The undriven end of a printing machine's shuttle needs a closing plate that also supports the ball screw. From the middle of the bed's underside, the bed's end is 134 mm wide and 48 high, with solid side walls that have M4 threads at ±61, 7 and 42 up; the screw's axis is 33 up, and its 10 mm journal reaches 11 beyond the bed's end with a 10 x 26 x 8 ball bearing on it, which must be free to move lengthwise as the screw warms. A cover strip rests on the plate at 69, flat for 43 each side of the middle, with holes for M4 screws at ±30, 7 beyond the bed's end, and two rubber buffers with M4 studs 10 long sit at ±42, 42 up, where the drive can push with 2,150 N if it overruns. For 200 machines a year, one each.

The journal decides the thickness. It reaches 11 past the bed, so the bearing's seat is bored 12 deep and a 14 mm plate keeps a 2 mm floor that shuts out dust. The bearing is 8 wide and can slide in it. The journal's tip keeps 1 mm to the floor, and a screw 630 long grows by only 0.3 when it warms by 40 K.

The outline follows the bed up to 48 and then slopes in to 69, where the cover lies on it and is held by two M4 screws. I mill it from 6061-T6 plate, bore the seat in the same material, then tumble and anodise it. A coat of 10 µm closes the seat by some 0.01, so the seat must measure 26 H7 after anodising, or the bearing binds.

Four M4 screws go into the bed's side walls, with sunk heads. The upper pair is at the buffers' height, so in an overrun each takes about 1,075 N, some 120 MPa on the thread's stress area. The buffers' studs screw into threads right through the plate, with their full 10 mm engaged.

The model, in CadQuery:

```python
"""Far end. x runs across the bed from its middle, z up from its underside, and y along the screw, with the bed's end at y = 315."""

import math
import cadquery as cq

SIDES = (-1, 1)
# All screws are M4
D = 4
PITCH = 0.7  # ISO 261, coarse
CORE = 3.3  # tap drill
CLEAR = 4.5  # ISO 273, medium
COUNTERBORE = 8.2
LEAD_IN = 0.5

BED_Y = (-342, 315)
BED_HALF = 67
BED_TOP = 48
END_THICK = (12, 14)
COVER_HALF, COVER_Z, COVER_WALL = 54, (60, 72), 3
SCREW_Z = 33
BUFFERS = [(s * 42, 42) for s in SIDES]
BED_PORTS = [(s * 61, z) for s in SIDES for z in (7, 42)]
END_GRIP = 8
COVER_SCREW_X, COVER_SCREW_LENGTH = 30, 10

thick = END_THICK[1]
top = COVER_Z[1] - COVER_WALL
inner = cq.Workplane("XZ", origin=(0, BED_Y[1], 0))
outer = cq.Workplane(cq.Plane(origin=(0, BED_Y[1] + thick, 0), xDir=(-1, 0, 0), normal=(0, 1, 0)))

# The outline of both ends of the bed
half = [(BED_HALF, 0), (BED_HALF, BED_TOP), (COVER_HALF - 16, top)]
end = inner.polyline([*half, *[(-x, z) for x, z in reversed(half)]]).close().extrude(-thick)

# bearing 6000, floating
end = (
    end.copyWorkplane(inner)
    .pushPoints([(0, SCREW_Z)])
    .circle(26 / 2)
    .cutBlind(-12)
    .faces("<Y")
    .edges("%CIRCLE")
    .chamfer(LEAD_IN)
)

# Far end screws, with sunk heads
end = end.copyWorkplane(outer).pushPoints(BED_PORTS).cboreHole(CLEAR, COUNTERBORE, thick - END_GRIP)

# Buffer threads, right through
end = end.copyWorkplane(inner).pushPoints(BUFFERS).hole(D)

# Cover screw threads at their major diameter, with the rest of their core holes
depth = math.ceil(COVER_SCREW_LENGTH - COVER_WALL + 2 * PITCH)
below = depth + 2.5 * PITCH
thread = (
    cq.Workplane("XZ", origin=(0, BED_Y[1] + thick / 2, top))
    .polyline([
        (0, 0),
        (D / 2, 0),
        (D / 2, -depth),
        (CORE / 2, -depth),
        (CORE / 2, -below),
        (0, -below - 0.3 * CORE),
    ])
    .close()
    .revolve(360, (0, 0, 0), (0, 1, 0))
)
for s in SIDES:
    end = end.cut(thread.translate((s * COVER_SCREW_X, 0, 0)))

result = end
```
